This housing holds a resolver, 52.4 mm across and 26 long, behind a servomotor's brake, and must return to the same angle after every brake service; 3,000 are needed a year, for IP65 in dusty halls. Measured from the brake's rear face (z = 0), the brake offers a 60 H7 recess 3 deep, M5 threads at 15°, 165° and 285° and a 4 mm dowel, 3.5 proud, at 330°, all on a 76 mm circle, and the motor's thermistor leads come through with a 6 × 4.5 mm plug at 105°, 43 from the axis; its socket is held in this housing by one M3 screw. The resolver starts at z = 6 and is turned once to zero; a cover with a 91.9 mm lip rests at z = 34 with four M5 screws on an 80 mm circle at 45° and every 90°, its rim at 38.8, and an M23 connector (17 mm bore, four M3 screws on a 19.8 mm square) stands at 135°, z = 15.

Seats, bosses and a side connector in one thin-walled piece call for die casting at this volume, in A380, with 0.5 mm of stock where it is turned.

A 60 mm pilot, 2.5 long, centres it in the brake. The 4 mm web has three screw holes at the uneven angles, a 4.1 mm dowel hole and an 8 mm lead hole. The dowel's 0.1 mm of play and the pilot's 0.03 mm allow 0.13 / 38, or about 0.2°, of turn.

The resolver's seat ends at z = 31.7, so the resolver stands 0.3 proud. Washers under three M4 screws on a 61 mm circle then bear on it and clamp it at any angle. A fourth boss on that circle, at 90°, has a blind M3 thread for the thermistors' socket.

At the front the outer face steps back 0.8 mm outside 91.8 mm, so that a gasket is squeezed to a metal stop. At the rear a 92 mm register takes the cover's lip, which rests on four tapped bosses. Their M5 holes are 13 mm deep, but the one at 135° stops at 9 mm: at 13 mm it would break 2.5 mm into the connector's bore, where its burr could cut the leads. This leaves 1.5 mm of metal over the bore, and the hole is drilled with a flat floor, as a drill's usual point would take 1.3 mm of that; the cover's screw needs 6.7 mm of the hole. The connector's pad is milled flat 55.5 mm from the axis, with blind M3 threads. The outside is 103 mm across and fluted.

The part in FreeCAD (millimetres):

```python
"""Resolver housing."""

import math
import FreeCAD as App
import Part
from FreeCAD import Vector

STOCK = 0.5  # on die-cast faces that are machined
DRAFT, CORE_DRAFT, DEEP_DRAFT = 1.2, 2.5, 1.8  # degrees: outside, inside, and in deep pockets
CAST_R = 0.8
SLIP = 0.03
LEAD_IN = 0.5
BREAK = 0.3
DIAGONALS = (45, 135, 225, 315)
M5_CLEAR = 5.5
GASKET_GAP = 0.8
HOUSING_AT = 42
HOUSING_L = 148
SIGNAL_PLUG_AT = 283
SIGNAL_PLUG_ANGLE = 135
SIGNAL_PAD = 55.5
SIGNAL_PAD_W = 26
PLUG_PITCH = 19.8
PLUG_BORE = 17
COLLAR_AT = HOUSING_AT + HOUSING_L
SHIELD_L = 18
BRAKE_SPIGOT_L = 3
TAPPED = {3: 6, 4: 10, 5: 13}  # depth of blind threads
BRAKE_AT = COLLAR_AT + SHIELD_L + BRAKE_SPIGOT_L
FRICTION_T = 2.8
PRESSURE_T = 5.7
AIR_GAP = 0.4
DISC_T = 3
LINING_T = 2
GLUE_LINE = 0.05
LINED_T = DISC_T + 2 * (GLUE_LINE + LINING_T)
SLEEVE_L = LINED_T + PRESSURE_T + AIR_GAP  # set by the brake's spacer sleeves
MAGNET_AT = BRAKE_AT + FRICTION_T + SLEEVE_L
BODY_L = 41
LEAD_HOLE_ANGLE = 105
CAN_AT, CAN_L, CAN_D = MAGNET_AT + BODY_L, 38, 103
CAN_FLUTES, CAN_FLUTE_W, CAN_FLUTE_DEPTH = 36, 5.5, 1.1
CAN_REGISTER = 92
CAN_WEB = 4
CAN_PILOT_D = 60
CAN_PILOT_L = 2.5
CAN_SCREWS = (15, 165, 285)
CAN_SCREW_PCD = 76
CAN_LEAD_HOLE, CAN_LEAD_R, SENSOR_BOSS = 8, 40.5, 90  # passes the thermistors' plug; the angle of its socket's boss
DOWEL_ANGLE = 330
DOWEL_D = 4
DOWEL_PLAY = 0.1
COVER_PCD = 80
COVER_LIP = 4
SHORT_THREAD = 9  # for the cover's screw over the connector's bore; drilled with a flat floor, so that it stays clear of the leads
BOSS_D = 10
RESOLVER_AT = CAN_AT + 6
RESOLVER_D = 52.4
RESOLVER_L = 26
CLAMP_PCD, CLAMPS, CLAMP_NIP = 61, (60, 180, 300), 0.3  # the resolver stands so far proud of the clamps' bosses
ORIGIN, UP, DOWN = Vector(0, 0, 0), Vector(0, 0, 1), Vector(0, 0, -1)


def polar(radius, angle):
    return radius * math.cos(math.radians(angle)), radius * math.sin(math.radians(angle))


def slope(length, angle):
    return length * math.tan(math.radians(angle))


def turned(*points):
    """Round piece from its half section (r, z)."""
    outline = [Vector(r, 0, z) for r, z in points]
    return Part.Face(Part.makePolygon(outline + outline[:1])).revolve(ORIGIN, UP, 360)


def on_arc(arc, angle, inset, z):
    """Point on an arc (centre, radius, from, to) of an outline that is set in; clockwise arcs are hollow and grow."""
    (x, y), radius, start, end = arc
    dx, dy = polar(radius - math.copysign(inset, end - start), angle)
    return Vector(x + dx, y + dy, z)


def rim(outline, inset, z):
    """Wire of an outline's arcs and the lines between them."""
    edges = []
    for arc, following in zip(outline, outline[1:] + outline[:1]):
        start, end = arc[2:]
        first, middle, last = [on_arc(arc, a, inset, z) for a in (start, (start + end) / 2, end)]
        onward = on_arc(following, following[2], inset, z)
        edges.append(Part.Arc(first, middle, last).toShape())
        if (onward - last).Length > 1e-6:
            edges.append(Part.makeLine(last, onward))
    return Part.Wire(edges)


def drafted(outline, z, depth, draft):
    """Solid that narrows from its outline; a negative depth goes down."""
    return Part.makeLoft([rim(outline, 0, z), rim(outline, slope(abs(depth), draft), z + depth)], True, True)


def core_pin(d, mouth, floor, place):
    """Round core for a blind hole, d across at its mouth."""
    length = floor - mouth
    pin = Part.makeCone(d / 2, d / 2 - slope(length, CORE_DRAFT), length, Vector(*place, mouth))
    return pin.makeFillet(CAST_R, [e for e in pin.Edges if abs(e.CenterOfMass.z - floor) < 1e-6])


def flute_radius(width, depth):
    return width**2 / (8 * depth) + depth / 2


def fluted_drum(diameter, start, end, plain=()):
    """Drum that tapers to the rear, with a flute every ten degrees except in the plain sectors (middle, span)."""
    shrink, radius = slope(end - start, DRAFT), flute_radius(CAN_FLUTE_W, CAN_FLUTE_DEPTH)
    angles = [(k + 0.5) * 360 / CAN_FLUTES for k in range(CAN_FLUTES)]
    drum = Part.makeCone(diameter / 2, diameter / 2 - shrink, end - start, Vector(0, 0, start))
    axis = Vector(-math.sin(math.radians(DRAFT)), 0, math.cos(math.radians(DRAFT)))
    foot = Vector(diameter / 2 - CAN_FLUTE_DEPTH + radius, 0, start) - axis
    flute = Part.makeCylinder(radius, end - start + 2, foot, axis)
    return drum.cut([flute.rotated(ORIGIN, UP, a) for a in angles
                     if all(abs(a - middle) > span / 2 for middle, span in plain)])


DOWEL_PLACE = polar(CAN_SCREW_PCD / 2, DOWEL_ANGLE)
SOCKET_FLOOR = RESOLVER_AT - CAN_AT
SOCKET_TOP = SOCKET_FLOOR + RESOLVER_L - CLAMP_NIP
BOSS_TOP = CAN_L - COVER_LIP
PLUG_Z = SIGNAL_PLUG_AT - CAN_AT
PAD_BORE_L = SIGNAL_PAD - CLAMP_PCD / 2 - 3


def bossed_room(diameter, boss_d):
    """A round room, less the bosses of the cover's screws, which run out into its wall."""
    wall, boss, corner = diameter / 2, boss_d / 2, 2
    lean = math.degrees(math.asin((boss + corner) / (wall - corner)))
    room = []
    for angle in DIAGONALS:
        room += [
            (polar(wall - corner, angle - lean), corner, angle - lean, angle + 90),
            (polar(COVER_PCD / 2, angle), boss, angle - 90, angle - 270),
            (polar(wall - corner, angle + lean), corner, angle - 90, angle + lean),
            ((0, 0), wall, angle + lean, angle + 90 - lean),
        ]
    return room


def bossed_socket(radius, boss, corner):
    """The resolver's socket with the bosses of its clamps and of the sensor's socket."""
    pitch, reach = CLAMP_PCD / 2, radius + corner
    lean = math.degrees(math.acos((reach**2 + pitch**2 - (boss + corner) ** 2) / (2 * reach * pitch)))
    x, y = polar(reach, lean)
    half = math.degrees(math.atan2(y, x - pitch))
    angles = sorted((*CLAMPS, SENSOR_BOSS))
    socket = []
    for angle, following in zip(angles, angles[1:] + [angles[0] + 360]):
        socket += [
            (polar(reach, angle - lean), corner, angle - lean + 180, angle - half + 180),
            (polar(pitch, angle), boss, angle - half, angle + half),
            (polar(reach, angle + lean), corner, angle + half + 180, angle + lean + 180),
            ((0, 0), radius, angle + lean, following - lean),
        ]
    return socket


def resolver_room():
    wall, socket = CAN_REGISTER / 2 - STOCK, RESOLVER_D / 2 + 3.9
    room = drafted(bossed_room(2 * wall, BOSS_D - 1.5), BOSS_TOP + STOCK, CAN_WEB - BOSS_TOP - STOCK, DEEP_DRAFT)
    room = room.makeFillet(CAST_R, [e for e in room.Edges if abs(e.CenterOfMass.z - CAN_WEB) < 1e-4])
    # the socket's walls start a little below the room's floor
    below = 1
    spread = slope(below, DEEP_DRAFT)
    outline = bossed_socket(socket + spread, BOSS_D / 2 - 0.5 + spread, 1.5 - spread)
    room = room.cut(drafted(outline, CAN_WEB - below, SOCKET_TOP + STOCK - CAN_WEB + below, DEEP_DRAFT))
    foot = [e for e in room.Edges if abs(e.CenterOfMass.z - CAN_WEB) < 1e-4
            and all(math.hypot(v.X, v.Y) < CLAMP_PCD / 2 + 5 for v in e.Vertexes)]
    return room.makeFillet(CAST_R, foot)


def signal_pad():
    length, half, r = SIGNAL_PAD + STOCK + 0.6, (SIGNAL_PAD_W + 1) / 2, 2
    outline = [
        ((length - r, r - half), r, -90, 0),
        ((length - r, half - r), r, 0, 90),
        ((r, half - r), r, 90, 180),
        ((r, r - half), r, 180, 270),
    ]
    pad = drafted(outline, GASKET_GAP - STOCK, PLUG_Z + SIGNAL_PAD_W / 2, DRAFT)
    return pad.rotated(ORIGIN, UP, SIGNAL_PLUG_ANGLE)


def resolver_housing_casting():
    top, pilot, seat = CAN_L + STOCK, CAN_PILOT_D / 2 + STOCK, RESOLVER_D / 2 - STOCK
    can = fluted_drum(CAN_D, GASKET_GAP - STOCK, top, [(SIGNAL_PLUG_ANGLE, 38), (185, 10)])
    can = can.fuse(signal_pad())
    can = can.fuse(Part.makeCylinder(CAN_REGISTER / 2 + STOCK, 1 + STOCK, Vector(0, 0, -STOCK)))
    can = can.fuse(Part.makeCylinder(pilot, CAN_PILOT_L + STOCK + 1, Vector(0, 0, -CAN_PILOT_L - STOCK)))
    can = can.removeSplitter()
    can = can.cut(resolver_room())
    can = can.cut(Part.makeCone(seat - 1.5, seat - 2, SOCKET_FLOOR + CAN_PILOT_L + 2 * STOCK, Vector(0, 0, -CAN_PILOT_L - STOCK)))
    for angle in DIAGONALS:
        front = CAN_WEB if angle == SIGNAL_PLUG_ANGLE else BOSS_TOP - 15
        can = can.cut(core_pin(6, -STOCK, front, polar(COVER_PCD / 2, angle)))
    return can


pilot, register, seat = (CAN_PILOT_D - SLIP) / 2, CAN_REGISTER / 2, RESOLVER_D / 2 + SLIP / 2
can = resolver_housing_casting()
# pilot, seat and gasket step at the front; register and resolver seat at the rear
can = can.cut(turned((0, -5), (65, -5), (65, GASKET_GAP), (register - 0.1, GASKET_GAP), (register - 0.1, 0), (pilot, 0),
                     (pilot, LEAD_IN - CAN_PILOT_L), (pilot - LEAD_IN, -CAN_PILOT_L), (0, -CAN_PILOT_L)))
can = can.cut(turned((0, SOCKET_FLOOR), (seat, SOCKET_FLOOR), (seat, SOCKET_TOP - LEAD_IN), (seat + LEAD_IN, SOCKET_TOP),
                     (CLAMP_PCD / 2 + 5, SOCKET_TOP), (CLAMP_PCD / 2 + 5, BOSS_TOP), (register, BOSS_TOP),
                     (register, CAN_L - BREAK), (register + BREAK, CAN_L), (65, CAN_L), (65, CAN_L + 2), (0, CAN_L + 2)))

# the connector's pad, drawn on +x and turned to its angle
inward = Vector(-1, 0, 0)
pad_face = Part.makeBox(3, 2 * SIGNAL_PAD_W, 2 * CAN_L, Vector(SIGNAL_PAD, -SIGNAL_PAD_W, PLUG_Z - CAN_L))
can = can.cut(pad_face.rotated(ORIGIN, UP, SIGNAL_PLUG_ANGLE))
holes = [Part.makeCylinder(PLUG_BORE / 2, PAD_BORE_L, Vector(SIGNAL_PAD, 0, PLUG_Z), inward)]
for y in (-PLUG_PITCH / 2, PLUG_PITCH / 2):
    for z in (-PLUG_PITCH / 2, PLUG_PITCH / 2):
        holes.append(Part.makeCylinder(3 / 2, TAPPED[3], Vector(SIGNAL_PAD, y, PLUG_Z + z), inward))  # M3
holes = [hole.rotated(ORIGIN, UP, SIGNAL_PLUG_ANGLE) for hole in holes]

for angle in DIAGONALS:
    depth = SHORT_THREAD if angle == SIGNAL_PLUG_ANGLE else TAPPED[5]
    holes.append(Part.makeCylinder(5 / 2, depth, Vector(*polar(COVER_PCD / 2, angle), BOSS_TOP), DOWN))  # M5
for angle in CLAMPS:
    holes.append(Part.makeCylinder(4 / 2, TAPPED[4], Vector(*polar(CLAMP_PCD / 2, angle), SOCKET_TOP), DOWN))  # M4
holes.append(Part.makeCylinder(3 / 2, TAPPED[3], Vector(*polar(CLAMP_PCD / 2, SENSOR_BOSS), SOCKET_TOP), DOWN))  # M3

for angle in CAN_SCREWS:
    holes.append(Part.makeCylinder(M5_CLEAR / 2, CAN_WEB + 1, Vector(*polar(CAN_SCREW_PCD / 2, angle), 0)))
holes.append(Part.makeCylinder(CAN_LEAD_HOLE / 2, CAN_WEB + 1, Vector(*polar(CAN_LEAD_R, LEAD_HOLE_ANGLE), 0)))
holes.append(Part.makeCylinder((DOWEL_D + DOWEL_PLAY) / 2, CAN_WEB + 1, Vector(*DOWEL_PLACE, 0)))
for hole in holes:
    can = can.cut(hole)

result = can.removeSplitter()
Part.show(result)
```
